Below a robot's elbow reducer hangs a tube that carries the outer arm. This part joins them. Datum: the elbow axis and the reducer's output face.

- Reducer: output ring Ø84 mm outside, twelve M4 threads 10 mm deep on Ø75 mm, the first at 15°.
- Tube, below: Ø64 mm, bore 35 mm, six M6 threads on Ø50 mm from 0°, and a 5 mm dowel at 90° on the same circle that stands out 5 mm.
- The tube is already attached when the assembly is bolted to the reducer from below.
- A cable bundle Ø21 mm runs through the middle.
- Worst loads: tilt 250 N·m, torque 50 N·m, reversing.
- A gauge with a 5 mm pin must find the joint's zero from outside, in line with 0°.
- 600 a year, in view under the arm.

Two bolt circles must be tightened from opposite sides: M6 from above into the tube, M4 from below into the reducer. That makes the part a thick disc, turned from 6061-T6, drilled and black anodised.

It measures Ø98 × 22 mm. A recess Ø84 × 2 mm centres it on the reducer's ring, and one Ø64 × 3 mm centres the tube. The 35 mm bore continues the tube's.

The M6 heads are sunk until they lie 1 mm below the reducer's face, with 10 mm of metal under them. The M4 heads sit in 8 mm counterbores outside the tube, 1.5 mm from it, with 12 mm of grip.

Under 250 N·m of tilt the worst M6 carries 4 × 250 / (6 × 0.05) = 3.3 kN and the worst M4 1.1 kN, both below usual preload. A dowel hole fixes the angle to the tube, and a reamed 5 mm hole in the rim takes the gauge.

The model, in FreeCAD:

```python
"""Spacer flange. z = 0 is the top of its rim, 2 mm above the reducer's output face."""

import math
import FreeCAD as App
import Part
from FreeCAD import Vector

THREAD = {3: (0.5, 2.5, 3.4), 4: (0.7, 3.3, 4.5), 5: (0.8, 4.2, 5.5), 6: (1, 5, 6.6), 8: (1.25, 6.8, 9), 10: (1.5, 8.5, 11)}  # pitch, tap drill, clearance hole
COUNTERBORE = {4: 8, 5: 10, 6: 11}
LEAD_IN = 0.5  # chamfer on pilots and seats
DOWEL_D = 5
DOWEL_HOLE = 7


def circle_of(pcd, count, start=0):
    """Places on a bolt circle."""
    turns = [math.radians(start + 360 * k / count) for k in range(count)]
    return [(pcd / 2 * math.cos(t), pcd / 2 * math.sin(t)) for t in turns]


REDUCER_SCREWS = 12
REDUCER_START = 15
J2_PILOT, J2_M, J2_OUT_PCD = 84, 4, 75
FLANGE_D, FLANGE_H, FLANGE_EDGE, SPACER_D = 98, 22, 2, 64
FLANGE_RECESS, SPACER_RECESS, SPACER_BORE, FLANGE_SINK, FLANGE_GRIP = 2, 3, 35, 9, 12
SPACER_SCREWS, SPACER_DOWEL = circle_of(50, 6), (0, 25)
OVER = App.Rotation(Vector(1, 0, 0), 180)


def taper(height, degrees):
    return height * math.tan(math.radians(degrees))


def section(*points):
    """Half a section through the z axis, from corners (diameter, z) or (diameter, z, chamfer)."""
    corners = [Vector(d / 2, 0, z) for d, z in chamfered(points)]
    return Part.Face(Part.makePolygon(corners + corners[:1]))


def chamfered(points):
    out = []
    for k, (d, z, *edge) in enumerate(points):
        for other in (points[k - 1], points[(k + 1) % len(points)]) if edge else ():
            share = edge[0] / math.hypot((other[0] - d) / 2, other[1] - z)
            out.append((d + (other[0] - d) * share, z + (other[1] - z) * share))
        out += [] if edge else [(d, z)]
    return out


def turned(*points):
    """The solid of revolution of a section about the z axis."""
    return section(*points).revolve(Vector(0, 0, 0), Vector(0, 0, 1), 360)


def at(places, z=0.0, turn=App.Rotation()):
    """Placements for places (x, y) at one height; turn=OVER for what comes from below."""
    return [App.Placement(Vector(x, y, z), turn) for x, y in places]


def drill_point(d):
    return taper(d / 2, 20)  # 140 degree drills


def dowel_hole(d=DOWEL_D, depth=DOWEL_HOLE):
    """A reamed blind hole below the origin, with its pilot hole a little deeper."""
    pilot = d - 0.2
    return turned((0, 0), (d, 0), (d, -depth), (pilot, -depth), (pilot, -depth - 1), (0, -depth - 1 - drill_point(pilot)))


def screw_hole(m, sink):
    """A counterbored clearance hole below the origin, through the whole flange."""
    down = Vector(0, 0, -1)
    hole = Part.makeCylinder(clear(m) / 2, FLANGE_H, Vector(0, 0, 0), down)
    return hole.fuse(Part.makeCylinder(COUNTERBORE[m] / 2, sink, Vector(0, 0, 0), down))


def clear(m):
    return THREAD[m][2]


def reducer_screws(pcd):
    return circle_of(pcd, REDUCER_SCREWS, REDUCER_START)


def flange_home():
    return App.Placement(Vector(FLANGE_D / 2, 0, -FLANGE_H / 2), App.Rotation(Vector(0, 1, 0), 90))


floor = SPACER_RECESS - FLANGE_H
flange = turned((SPACER_BORE, -FLANGE_RECESS, LEAD_IN), (J2_PILOT, -FLANGE_RECESS), (J2_PILOT, 0, LEAD_IN), (FLANGE_D, 0, FLANGE_EDGE), (FLANGE_D, -FLANGE_H, FLANGE_EDGE / 2),
                (SPACER_D, -FLANGE_H, LEAD_IN), (SPACER_D, floor), (SPACER_BORE, floor, LEAD_IN))

reducer_hole = screw_hole(J2_M, FLANGE_H - FLANGE_RECESS - FLANGE_GRIP)
spacer_hole = screw_hole(6, FLANGE_SINK)
dowel = dowel_hole()
holes = [reducer_hole.transformed(p.toMatrix()) for p in at(reducer_screws(J2_OUT_PCD), -FLANGE_H, OVER)]
holes += [spacer_hole.transformed(p.toMatrix()) for p in at(SPACER_SCREWS)]
holes += [dowel.transformed(p.toMatrix()) for p in at([SPACER_DOWEL], floor, OVER) + [flange_home()]]

result = flange.cut(holes)
Part.show(result)
```
